An air cylinder's rod pulls and pushes a jaw beam through a clevis. Please design the seat that the clevis is screwed to.

Datum: clevis centre, on top of the beam and midway across it.
- Beam: steel tube, 60 mm square, wall 4, corner radius 6.
- Clevis base: 68 along the beam by 54 across, four M6 screws on 54 by 34, reaching 8 mm below the base.
- Rod force: up to 1,178 N across the beam, 34 mm above the base.
- A carriage seat, milled after welding, begins 35 mm along the beam on one side.

The clevis has to stand square to the guide rails. Yearly need: 24.

The rod force tips the clevis with 1,178 × 34 = 40 N m. Taken by screw rows 34 mm apart, that is at most 590 N a screw. A bare 4 mm wall offers only four turns of M6 thread and a surface distorted by welding.

A piece of S235 flat on top cures both. At 3 mm finished it brings the thread to 7 mm, tapped through pad and wall together. It is welded on with a milling allowance and faced in the same set-up as the carriage seats, which makes the clevis square to the rails.

The pad is 70 long, so it butts against the neighbouring seat and carries the whole base. It is 60 wide like the beam; the gaps over the tube's rounded corners are filled by the welds.

CAD program (build123d, mm):

```python
"""Clevis pad. Lies flat on the beam; its welds fill the gaps over the tube's corners."""

from build123d import *

GUIDE_X = 360
CARRIAGE_W = 70
NEAR_W = 60
CARRIAGE_PAD_T = 3
CYLINDER_X = 290
CLEVIS_SCREW = 6
CLEVIS_SCREW_X = 54
CLEVIS_SCREW_Y = 34
CLEVIS_PAD_L = 2 * (GUIDE_X - CYLINDER_X) - CARRIAGE_W  # it butts against the carriage's pad
UP = (Align.CENTER, Align.CENTER, Align.MIN)
SIDES = (-1, 1)


def grid(across, along, x=0, y=0):
    """The four corners of a hole pattern."""
    return [(x + i * across / 2, y + j * along / 2) for i in SIDES for j in SIDES]


CLEVIS_HOLES = grid(CLEVIS_SCREW_X, CLEVIS_SCREW_Y)

with BuildPart() as pad:
    Box(CLEVIS_PAD_L, NEAR_W, CARRIAGE_PAD_T, align=UP)
    with Locations(*CLEVIS_HOLES):
        Hole(CLEVIS_SCREW / 2)

result = pad.part
```
